A solenoid valve feeds dry nitrogen at 1 bar into a 60.6 litre dry cabinet, and this outlet piece must set the flow so that humidity falls from 50% to 10% within 45 minutes, yet stay near 4 l/min at most for the sake of a small relief valve. It fits the valve's G1/8 port, which is 7 mm deep with a 3 mm passage behind it and seals on its face with a flat copper ring, 10.2 mm inside, 13.5 outside and 1 thick. Measured out from that port face, a sheet cover stands at 3 to 4 mm with an 18 mm hole round the port's axis, and the gas has to emerge beyond it; the piece sees 7 bar if the regulator fails, works at 15 to 35 °C, and is needed 300 times a year.

Drying takes 60.6 x ln 5 = 97.5 litres with good mixing, so at least 2.2 l/min. A short hole passes some 78% of the ideal 24 l/min per mm² at 1 bar. A 0.5 mm hole gives 0.196 x 24 x 0.78 = 3.7 l/min, or 26 minutes. A 0.35 mm hole would pass half of that and take over 50.

I turn the piece from 14 mm hexagon brass, which cuts cleanly. A 3 mm bore runs in from the valve and stops 2.5 mm short of the outlet. The fine drill then goes only five diameters deep, not thirty.

The hexagon covers the 13.5 mm ring. The 7 mm threaded end enters 6 mm, so it cannot bottom first. An 8.4 mm neck lets the thread run out. At 7 bar the ring's bore sees 0.7 x 81.7 = 57 N, only 1.2 MPa in that neck.

The hexagon's 8 mm length puts the jet 5 mm beyond the cover.

The model, in build123d:

```python
"""Restrictor."""

from build123d import *

PIPE_D = 9.73
PIPE_L = 7
PIPE_LEAD = 0.7
NECK_D = 8.4
NECK_L = 1.6
HEX_AF = 14
STEM_BORE = 3
JET_D, JET_L, RESTRICTOR_HEX = 0.5, 2.5, 8  # 3.7 l/min at 1 bar
CUT = Mode.SUBTRACT


def rod(d, start, end, plane=Plane.XY):
    """A cylinder along a plane's normal."""
    return Solid.make_cylinder(d / 2, end - start, plane.offset(start))


def port_end(hexagon):
    """A hexagon on z = 0, which is its sealing face, with a relieved G1/8 thread below."""
    with BuildPart() as p:
        with BuildSketch():
            RegularPolygon(HEX_AF / 2, 6, major_radius=False)
        extrude(amount=hexagon)
        add([rod(NECK_D, -NECK_L, 0), rod(PIPE_D, -PIPE_L, -NECK_L)])
        chamfer(p.edges().sort_by(Axis.Z)[0], PIPE_LEAD)
    return p.part


with BuildPart() as p:
    add(port_end(RESTRICTOR_HEX))
    add(rod(STEM_BORE, -PIPE_L, RESTRICTOR_HEX - JET_L), mode=CUT)
    Hole(JET_D / 2)

result = p.part
```
